Beside the teeth of a belt pulley, a ring has to keep the belt from wandering off and hold the bearing at its distance.

Requirements, with lengths from the pulley's middle and radii from the shaft's centre:
- Slides onto a ground journal of 45.01 diameter.
- Fills the space between the toothed part, which ends at 21, and the bearing's inner ring at 38.5. That ring is 55.5 across; its seal starts just outside.
- The belt is 40 wide; on the pulley its back runs at radius 27.4.
- Must pass through a 60 mm bore on assembly.
- Two fixed screws cross below the shaft at radius 27.5, between lengths 27 and 35.
- Turns at up to 1,818 rpm.
- 8,000 a year.

The ring does two jobs, so it has two diameters: a thin rim for the belt and a long hub as spacer. Both are turned from 304 tube, which leaves little to bore out.

The rim is 58 across. It stands 1.6 mm above the belt's back and still passes the 60 mm bore with 1 mm all round. Its belt side is flat out to radius 27 and then bevelled, so that a belt edge coming in is led down instead of catching. The rim is 2 mm thick and ends well before the screws.

The hub is 52 across. That keeps it 1.5 mm from the screws and on the bearing's inner ring, clear of the seal. Overall length is 17.5. The bore of 45.05 slides on by hand, and chamfers of 0.5 keep the end faces seating flat.

CAD program (FreeCAD, mm):

```python
"""Pulley flange. z counts from its belt side, 21 from the pulley's middle, toward the bearing."""

import FreeCAD as App
import Part
from FreeCAD import Vector

LEAD = 0.5  # chamfers of the bore and of the hub's end, and depth of the rim's bevel
TOOTHED_W = 42
FLANGE_D, FLANGE_T, FLANGE_BEVEL, FLANGE_HUB_D, FLANGE_BORE = 58, 2, 2, 52, 45.05
BEARING_Y = 38.5

bore, hub, length = FLANGE_BORE / 2, FLANGE_HUB_D / 2, BEARING_Y - TOOTHED_W / 2
# the rim is bevelled to lead the belt in
points = [(bore + LEAD, 0), (FLANGE_D / 2 - FLANGE_BEVEL, 0), (FLANGE_D / 2, LEAD), (FLANGE_D / 2, FLANGE_T), (hub, FLANGE_T), (hub, length - LEAD),
          (hub - LEAD, length), (bore + LEAD, length), (bore, length - LEAD), (bore, LEAD)]
profile = Part.Face(Part.makePolygon([Vector(x, 0, z) for x, z in points + points[:1]]))
flange = profile.revolve(Vector(0, 0, 0), Vector(0, 0, 1), 360)

result = flange
Part.show(result)
```
